- One of four columns that hold a motor plate above the deck of a robot link.
- Datum: the deck's face. The plate's underside lies at 88.5 mm.
- Deck: M6 thread, 10.5 mm deep.
- Plate: 5 mm thick, slotted, held down by an M5 × 14 screw with a 1 mm washer.
- The deck ends at a wall 8.5 mm from the column's axis, and the column has to be screwed in beside it.
- A belt pulls the plate sideways with 70 N, shared by the four.
- The motor sits under a closed cover, so its heat must leave through the columns: 1 K/W at most for all four.
- 4,800 a year.

Heat decides the material. Hexagon bar of 14 mm has 170 mm² of section. In 6061 that gives 0.0885 / (167 × 170 × 10⁻⁶) = 3.1 K/W a column, or 0.8 for four. Steel conducts about a third as well and would miss the limit.

14 mm is also the most that fits among common bar sizes: the corners swing at 8.1 mm from the axis and pass the wall by 0.4 mm. The flats take a spanner, so the bar needs no milling, only sawing, turning and threading.

The lower end is an M6 stud, 9 mm long, with a relief under the shoulder so that the hexagon seats flat on the deck. The upper end is tapped M5, 10 mm deep, and the screw enters 8.

Strength is no issue: 17.5 N × 88.5 mm is 1.5 N m, about 5 MPa in the bar, and the tightened shoulder keeps that moment off the stud's Ø4.6 relief.

The part in OpenSCAD (millimetres):

```openscad
// J3 post.

$fn = 96;
eps = 0.01;

PITCH = 0.8;      // M5
TAP_DRILL = 4.2;  // M5
DRILL_POINT = 140;

function lean(height, angle) = height * tan(angle);

DECK = 15;
J3_BELT_FACE = 16;
J3_BELT_LEVEL = 85;
RIM_RING = 1.5;  // thickness of a pulley's flange
PULLEY_GAP = 1;  // its gap under the motor plate, set with a feeler gauge
J3_PLATE_LEVEL = J3_BELT_LEVEL + J3_BELT_FACE + RIM_RING + PULLEY_GAP;
MOTOR_POST_FLATS = 14;
POST_STUD_D = 6;
POST_STUD = 9;
POST_RELIEF = [4.6, 2];
POST_THREAD = 10;

// Depth of the tap drill's full diameter under a blind thread.
function drill_depth(thread) = thread + 2 * PITCH;

// Blind tapped hole, down from face.
module blind_thread(size, face, thread) {
    core = TAP_DRILL;
    depth = drill_depth(thread);
    point = lean(core / 2, 90 - DRILL_POINT / 2);
    rotate_extrude()
        polygon([
            [0, face - depth - point],
            [core / 2, face - depth],
            [core / 2, face - thread],
            [size / 2, face - thread],
            [size / 2, face + eps],
            [0, face + eps]
        ]);
}

// A hexagon across flats, corners on x.
module prism(flats, height) {
    cylinder(r = flats / 2 / cos(30), h = height, $fn = 6);
}

module stud() {
    r = POST_STUD_D / 2;
    relief_d = POST_RELIEF[0];
    relief = POST_RELIEF[1];
    rotate_extrude()
        polygon([
            [0, -POST_STUD],
            [r - 0.6, -POST_STUD],
            [r, 0.6 - POST_STUD],
            [r, -relief],
            [relief_d / 2, -relief],
            [relief_d / 2, eps],
            [0, eps]
        ]);
}

flats = MOTOR_POST_FLATS;
length = J3_PLATE_LEVEL - DECK;
screw = 5;

difference() {
    union() {
        prism(flats, length);
        stud();
    }
    blind_thread(screw, length, POST_THREAD);
}
```
